A 320 g battery pack stands in a waist-worn box and must not rattle or jump as the patient walks.

- The pack is 57 x 70 mm in plan and 38 mm high. Its two long upper edges are rounded to 9 mm.
- It stands on the box's floor. Ribs already hold it sideways.
- The box is worn with its lid outward. Its rim is 82 mm wide and 114 mm tall. The pack's 70 mm side is upright, and its centre lies on the rim's upright middle line, 18.5 mm below the rim's centre.
- With the lid closed, 2.8 mm remain between the pack's top and the lid's flat inner face.
- Pack height varies a little with its shrink sleeve.
- The pack is exchanged now and then. The part should stay with the lid and need no aligning.
- Make 200 a year.

This part is a spring that fills an uncertain gap, so it is a plain piece of foam cut from sheet. At 4 mm thick it is squeezed by 1.2 mm, or 30%, in the 2.8 mm gap. It therefore still presses if a pack comes out a few tenths low, and still closes if one is high.

In plan it measures 50 x 60 mm. That stays 3.5 and 5 mm inside the pack's outline, so a fitter can place it by eye and it doesn't reach the ribs. It also spreads the load over several cells. The corners are rounded to 4 mm, so they don't start to peel.

It is glued to the lid's inner face and lifts away with it. It lies off centre there, over the pack: 16 mm from the lid's two long edges and 8.5 mm from its lower edge.

CAD program (build123d, mm):

```python
"""Pack pad, unsqueezed, drawn where it lies in the box.

Origin in the middle of the floor's outer face: x across, y up as worn, z toward the lid, whose inner face is at z = 43.
"""

import math
from build123d import *

def rounded(corners):
    """A face through corners (x, y, radius), counter-clockwise."""
    edges, ends = [], []
    for k, (x, y, r) in enumerate(corners):
        p = Vector(x, y)
        a, b = ((Vector(*corners[j % len(corners)][:2]) - p).normalized() for j in (k - 1, k + 1))
        half = math.acos(a.dot(b)) / 2
        ends.append((p + a * (r / math.tan(half)), p + (a + b).normalized() * (r / math.sin(half) - r), p + b * (r / math.tan(half))))
    for k, (start, middle, end) in enumerate(ends):
        edges.append(Edge.make_line(ends[k - 1][2], start))
        if corners[k][2]:
            edges.append(Edge.make_three_point_arc(start, middle, end))
    return Face(Wire(edges))


def oblong(x0, x1, y0, y1, r=0):
    return [(x0, y0, r), (x1, y0, r), (x1, y1, r), (x0, y1, r)]


def raise_face(face, z0, z1, mode=Mode.ADD):
    """Extrudes a face from z0 to z1 in the part being built."""
    extrude(face.moved(Pos(0, 0, z0)), z1 - z0, dir=(0, 0, 1), mode=mode)


BOX_SIZE = (82, 114, 43)
PACK_Y = -18.5
PACK_PAD_T = 4
BOX_DEEP = BOX_SIZE[2]

with BuildPart() as pad:
    raise_face(rounded(oblong(-25, 25, PACK_Y - 30, PACK_Y + 30, 4)), BOX_DEEP - PACK_PAD_T, BOX_DEEP)

result = pad.part
```
